This beam lies along the left side of a machine's floor frame and carries one side of a bridge.

Datum: one end is x = 0, the other x = 2,440 mm; y = 0 is the middle of the top.
- Two cross members, 150 wide and 200 mm high, are welded to its inner side at x = 75 and 2,365. Square 150 mm foot stubs are welded under it at the same places.
- A 6 mm cap is welded over each end.
- Pads 150 mm wide are welded on top: x = 545 to 1,115 and x = 2,085 to 2,415.
- The pads bring down 10 kN together, at worst all on the first.
- Two brackets sit on top at x = 190 and 1,980, each with M6 screws at y = ±25.
- A terminal box has M6 screws at x = 1,688 and 1,812, y = 0.
- An M5 earth screw is at x = 1,890.
- Indoors, with splashes. 50 a year.

A closed section suits a beam that carries load between two feet and has flat sides to weld to. I take S235 tube, 150 × 200 × 6 mm, standing on its narrow side so that it matches the cross members and pads.

With 10 kN in the middle of the first pad and the feet 2,290 mm apart, the bending moment is 10 × 0.755 × 1.535 / 2.29 = 5.1 kN m. The section modulus, with the tube's round corners, is about 227 cm³, so the stress is 22 MPa. The sag is about 0.4 mm.

The tube is sawn square. The six M6 holes and the M5 earth hole are tapped straight through the 6 mm top wall, which gives M6 six turns of thread. That is enough for brackets and a box, and saves welded nuts. A 50 mm hole in the top at x = 100 is closed by a plug.

CAD program (CadQuery, mm):

```python
"""Left sill."""

import cadquery as cq

EARTH_SCREW_D = 5
FRAME_TUBE = (150, 200, 6)
SILL_Y = (-1880, 560)
SILL_HOLE_X, SILL_HOLE_D = 100, 50  # over the front foot; a plug shuts it
BRACKETS_Y = (-1690, 100)
SILL_SCREWS_Y, SILL_SCREWS_D = (-25, 25), 6
BOX_Y = -130
BOX_SCREWS_X, BOX_SCREWS_D = (-62, 62), 6
BOND_Y = 10  # where the sill is earthed, on a spot masked from paint


def hollow_section(section, length):
    """A rectangular tube (width, height, wall) along x from 0."""
    w, h, wall = section
    outside = cq.Workplane("YZ").rect(w, h).extrude(length).edges("|X").fillet(2 * wall)
    inside = cq.Workplane("YZ").rect(w - 2 * wall, h - 2 * wall).extrude(length).edges("|X").fillet(wall)
    return outside.cut(inside)


wall = FRAME_TUBE[2]
top = cq.Workplane("XY", origin=(0, 0, FRAME_TUBE[1] / 2))

result = (
    hollow_section(FRAME_TUBE, SILL_Y[1] - SILL_Y[0])
    .copyWorkplane(top)
    .pushPoints([(y - SILL_Y[0], dy) for y in BRACKETS_Y for dy in SILL_SCREWS_Y])
    .hole(SILL_SCREWS_D, wall)
    .copyWorkplane(top)
    .pushPoints([(SILL_HOLE_X, 0)])
    .hole(SILL_HOLE_D, wall)
    .copyWorkplane(top)
    .pushPoints([(BOX_Y - SILL_Y[0] + dx, 0) for dx in BOX_SCREWS_X])
    .hole(BOX_SCREWS_D, wall)
    .copyWorkplane(top)
    .pushPoints([(BOND_Y - SILL_Y[0], 0)])
    .hole(EARTH_SCREW_D, wall)
)
```
